The lift of a wrapping robot runs on an endless roller chain inside its mast: 332 links of 12.7 mm. This part carries the lower sprocket and lets the chain be tightened. Heights are from the top of the mast's foot plate, sideways from the mast's centreline.

- It lies on the mast's flat front wall, inside a width of 184.
- Two M8 screws through the wall, 37 up and 45 each side, clamp it by slot nuts with tongues 9.7 wide and 13 high.
- The sprocket's post, 25 across, is welded on at 65 up, on the centreline.
- A lug for the jack screw that draws it down is welded on 22 to the left, 24 up.
- Take-up: 0.9% of chain wear, plus 2 mm upward for fitting.
- If the lift drives down onto an obstacle, the chain pulls the sprocket up with 3.6 kN, 34 mm off the part's face.
- 200 a year.

Wear of 0.9% lengthens the chain by 332 x 12.7 x 0.009 = 38 mm, and the sprocket moves half of that, 19 mm. The carrier has two upright slots, 36 long and 10 wide. Less the 13 mm tongues, they let it slide 20.5 down and 2.5 up. They guide it sideways, but don't keep it square: both tongues sit at one height, so their 0.3 mm of play alone lets it tilt by nearly 5°, and the jack screw pulls off centre. Tilted so far, one slot meets its tongue nearly 4 mm early, and the sprocket comes down only 17 of the 19 mm it needs. So its lower edge is set level with the foot before the two screws are tightened.

It is a flat 8 mm S235 plate, laser-cut; post and lug are welded on before zinc plating. The lower edge stands 22 above the foot, so 1.5 remains when the travel ends.

The upward pull tips the plate's top against the wall: 3.6 kN x 34 mm = 122 N m. The screws and the top edge are 73 mm apart with a new chain, but only 52 at the end of the travel, where that makes 2.35 kN. At the post it bends the plate by 2.35 kN x 45 mm, over about 1,240 mm³: 85 MPa, well under the 235 at which S235 yields. Above the slots the plate tapers from 116 to 40 wide, since less bending is left there.

The part in CadQuery (millimetres):

```python
"""Idler carrier. z is the height above the floor: the top of the mast's foot plate is at Z_MAST = 455. The back lies on the wall at x = 0, and left is -y."""

import cadquery as cq

SIDES = (-1, 1)
Z_TOP = 445
FOOT_T = 10
Z_MAST = Z_TOP + FOOT_T
CHAIN_PITCH = 12.7
CHAIN_LINKS = 332
SPROCKET_TEETH = 17
Z_DRIVE = 2520
CHAIN_RUN = (CHAIN_LINKS - SPROCKET_TEETH) / 2 * CHAIN_PITCH
Z_IDLER = Z_DRIVE - CHAIN_RUN
TENSION_Y, TENSION_Z, CARRIER_T, TAKE_UP, TENSION_SLOT = 45, 492, 8, (4, 22), 10


def both(corners):
    """A half outline and its mirror image."""
    return [*corners, *[(-y, z) for y, z in corners[::-1]]]


rise, fall = TAKE_UP
carrier = (
    cq.Workplane("YZ")
    .polyline(both([(TENSION_Y + 13, Z_MAST + fall), (TENSION_Y + 13, TENSION_Z + fall + 13), (20, Z_IDLER + 45)]))
    .close()
    .extrude(CARRIER_T)
    .edges("|X")
    .fillet(6)
)
slots = (
    cq.Workplane("YZ")
    .pushPoints([(s * TENSION_Y, TENSION_Z + (fall - rise) / 2) for s in SIDES])
    .slot2D(rise + fall + TENSION_SLOT, TENSION_SLOT, 90)
    .extrude(12, both=True)
)

result = carrier.cut(slots)
```
